- Tightens a #10-32 tie rod at the rear of an air cylinder, without standing out behind it.
- Seat: a round hole 7.7 mm wide and 10 mm deep in an aluminium cap. Its floor has a 5.1 mm hole for the rod.
- The seat's axis is only 4.8 mm from two sides of the cap, so the seat cannot grow much.
- The rod's end stands 6 mm above the floor.
- Tightening torque 1.5 N m, from behind, with a common inch key.
- Pull: up to 1.95 kN in a shock.
- Yearly need: 4,000.

A standard #10-32 hexagon nut is 9.5 mm across flats. It does not enter the 7.7 mm seat, and a seat for it would break through the cap's sides. The nut is therefore a round sleeve with its drive inside.

It is turned from free-cutting steel bar, tapped, and broached for a 3/16 in key. The outside is 7.5 mm. The length is 9.7 mm, so it ends 0.3 mm below the cap's surface. The socket takes 3.2 mm and leaves 6.5 mm of thread, enough for all of the 6 mm that the rod offers.

The lower face stays square up to its edge, because the bearing area is small: 23.8 mm² outside the 5.1 mm hole. The shock puts 82 MPa on the aluminium there.

CAD program (CadQuery, mm):

```python
"""Tie rod nut. Sleeve nut with a hexagon socket; it bears on z = 0."""

import math
import cadquery as cq

INCH = 25.4
EDGE = 0.3  # broken edge
NO10_D = 4.83  # #10-32
NUT_D, NUT_L, NUT_KEY, NUT_SOCKET = 7.5, 9.7, 3 / 16 * INCH, 3.2


def hexagon(across_flats, z):
    r = across_flats / 2 / math.cos(math.pi / 6)
    corners = [
        (r * math.cos(i * math.pi / 3), r * math.sin(i * math.pi / 3))
        for i in range(6)
    ]
    return cq.Workplane("XY", origin=(0, 0, z)).polyline(corners).close()


nut = (
    cq.Workplane("XY")
    .circle(NUT_D / 2)
    .extrude(NUT_L)
    .faces(">Z")
    .edges()
    .chamfer(EDGE)
    .faces(">Z")
    .workplane(origin=(0, 0, NUT_L))
    .hole(NO10_D)
    .cut(hexagon(NUT_KEY, NUT_L).extrude(-NUT_SOCKET))
)

result = nut
```
